Design the bottom plate of a welded lifting mast. It stands on a flat steel seat of 260 × 450 mm that has M10 threads at x −110, 0, 110 and y ±208, measured from the seat's centre.

Two 100 mm square uprights are welded on top, centred at x −62, y ±135. Between them:

- A bearing stand, x −29 to 43 and y ±76, must reach the seat below without touching this plate.
- A motor slide is clamped by four M8 screws at x −112.6 and −68.6, y ±65.
- The belt joining them, on wheels at x −90.6 and 5, is taken off downward; the larger wheel is 82 mm across.

The descending carriage ends its travel over x 58. It needs two rubber buffers (M6 studs) at y ±60 and two solid M10 stops at y ±90. The arm above tips the mast with 1,700 N m. 200 a year.

The plate carries the uprights, but must leave the screw's stand alone: the stand takes its position from the seat, not from this plate's unmilled top. A window of 80 × 160 mm gives it 4 mm all round.

S235, 18 mm thick and 260 × 450 mm, is laser-cut with all its openings and welds readily to the uprights. A second opening, 168 × 92 mm, runs into the window and lets the belt slip off below both wheels.

Six 11 mm holes match the seat. The M8 threads for the motor slide, M6 for the buffers and M10 for the solid stops all go through, with the full 15 mm to hold in.

After welding, only the underside is milled, square to the mast's rail beds; this takes off 3 mm and leaves the 15 mm drawn. That one cut sets the mast upright, and the top needs none.

The part in CadQuery (millimetres):

```python
"""Mast foot."""

import cadquery as cq

CLEAR = {2.5: 2.9, 3: 3.4, 4: 4.5, 5: 5.5, 6: 6.6, 8: 9, 10: 11, 12: 13.5, 16: 17.5}
AXIS_X = 935  # column and base axis
PAD_X = 770
PAD_L = 260
PAD_W = 450
MAST_FOOT_T, BELT_WAY_X, BELT_WAY_W = 15, (652, 820), 92
MAST_BOLTS = [(x, y) for x in (-110, 0, 110) for y in (-208, 208)]
BLOCK_H = 45
COLUMN = 200
CARRIAGE_T = 15
CARRIAGE_X = AXIS_X - COLUMN / 2 - CARRIAGE_T
RAIL_X = CARRIAGE_X - BLOCK_H  # rail seats, and the ball screw's axis
LOW_BUFFERS = [(CARRIAGE_X + 8, y) for y in (-60, 60)]
STEEL_STOPS = [(CARRIAGE_X + 8, y) for y in (-90, 90)]  # met when the lower buffers have given 1.6
BELT_CENTRES = 95.6
MOTOR_X = RAIL_X - BELT_CENTRES
DRIVE_W, DRIVE_BOLT_Y = 152, 65  # of motor slide and bearing stand
SLIDE_BOLT_X = 22
STAND_X = (-34, 38)
STAND_PLAY = 4


def rounded(length, width, r):
    return (
        cq.Workplane("XY")
        .box(length, width, MAST_FOOT_T, centered=(True, True, False))
        .edges("|Z")
        .fillet(r)
    )


SLIDE_BOLTS = [(x, y) for x in (-SLIDE_BOLT_X, SLIDE_BOLT_X) for y in (-DRIVE_BOLT_Y, DRIVE_BOLT_Y)]

belt_way = rounded(BELT_WAY_X[1] - BELT_WAY_X[0], BELT_WAY_W, 20).translate((sum(BELT_WAY_X) / 2 - PAD_X, 0, 0))
window = rounded(
    STAND_X[1] - STAND_X[0] + 2 * STAND_PLAY, DRIVE_W + 2 * STAND_PLAY, 2 * STAND_PLAY
).translate((RAIL_X + sum(STAND_X) / 2 - PAD_X, 0, 0))

foot = (
    rounded(PAD_L, PAD_W, 6)
    .cut(belt_way)  # the belt slips off below its pulleys
    .cut(window)  # the stand goes through to the pad
    .faces(">Z")
    .workplane(origin=(0, 0, MAST_FOOT_T))
    .pushPoints(MAST_BOLTS)
    .hole(CLEAR[10])
    .pushPoints([(MOTOR_X + x - PAD_X, y) for x, y in SLIDE_BOLTS])
    .hole(8)
    .pushPoints([(x - PAD_X, y) for x, y in STEEL_STOPS])
    .hole(10)
    .pushPoints([(x - PAD_X, y) for x, y in LOW_BUFFERS])
    .hole(6)
)

result = foot
```
